This ring closes the magnetic circuit behind the magnets of an outer-rotor wheel motor. Measure from the wheel's middle, z = 0.

It is held in an aluminium rim with a 113 mm H7 bore, against a ridge at z = -14. Thirty magnets are glued inside it, poles alternating. Each is 28 mm long, its back lies at 53.47 mm radius, and it slides in from the -z end and must come to rest between z = -14 and 14. A cover's spigot begins at z = 15, and its O-ring seals against the same bore at z = 17.5. Pole pitch at the gap is 10.5 mm and the field there about 0.85 T.

The peak torque is 16 N m, either way. Rim and ring can reach 80 °C, and the wheel lives in damp rooms. We build 20,000 wheels a year.

Half of each pole's flux runs round the ring each way. With 3.04 mm of wall that is 5.25 × 0.85 / 3.04 = 1.5 T, which plain S235 carries without saturating. Nothing dearer is needed.

The ring is turned from tube, with the outside and the magnets' seat done in one chucking so that they run true. Zinc plating keeps off rust.

Its outside is 113.08 mm, 0.08 mm over the bore, and it goes in with the rim hot. Aluminium grows faster than steel, so at 80 °C about 0.014 mm of that grip is left in the tightest H7 bore, and none in the widest. A smooth ring would lie 0.02 mm loose there and slip, so a fine straight knurl on the outside carries the torque. It runs from z = 3 to 13 at 1 mm pitch, 113.2 mm over its 355 crests, which still stand 0.05 mm a side over the widest bore at 80 °C. The peak torque is 283 N at the bore, under 1 N for each crest. Heat the rim to 200 °C: its bore then opens by 0.44 mm, and the knurl passes the O-ring's seat without scoring it.

A lip 0.8 mm high at the +z end stops every magnet at z = 14. It ends at z = 14.8, clear of the cover. The leading outer edge is tapered over 0.6 mm, to enter the rim straight.

The model, in CadQuery:

```python
"""Flux ring. Back iron of the magnets, which stop against its lip."""

import cadquery as cq

RIM_BORE_R = 56.5
AIR_GAP = 0.5
MAGNET_T = 3
RING_GRIP, RING_LIP = 0.08, 0.8
RING_KNURL_Z = (3, 13)  # a fine straight knurl carries the torque when the warm rim lets go
KNURL_D, KNURL_CRESTS, KNURL_BAR_R = 113.2, 355, 0.3  # over the crests, at 1 mm pitch; each is the corner of a square bar sunk in the ring
STATOR_R = 50
SHEET, SHEETS = 0.5, 56
STACK_Z = SHEET * SHEETS / 2
MAGNET_R = STATOR_R + AIR_GAP
RING_BORE_R = MAGNET_R + MAGNET_T

# Half the section of a round piece, in (r, z).
RING_R, RING_TOP = RIM_BORE_R + RING_GRIP / 2, STACK_Z + RING_LIP
FLUX_RING = [(RING_BORE_R + 0.3, -STACK_Z), (RING_R - 0.2, -STACK_Z), (RING_R, -STACK_Z + 0.6), (RING_R, RING_TOP - 0.3), (RING_R - 0.3, RING_TOP),
             (RING_BORE_R - RING_LIP, RING_TOP), (RING_BORE_R - RING_LIP, STACK_Z), (RING_BORE_R, STACK_Z), (RING_BORE_R, -STACK_Z + 0.3)]

ring = cq.Workplane("XZ").polyline(FLUX_RING).close().revolve(360, (0, 0), (0, 1))
knurl = (
    cq.Workplane("XY")
    .workplane(offset=RING_KNURL_Z[0])
    .polarArray(KNURL_D / 2 - KNURL_BAR_R, 0.5, 360, KNURL_CRESTS)
    .polygon(4, 2 * KNURL_BAR_R)
    .extrude(RING_KNURL_Z[1] - RING_KNURL_Z[0])
)

result = ring.union(knurl)
```
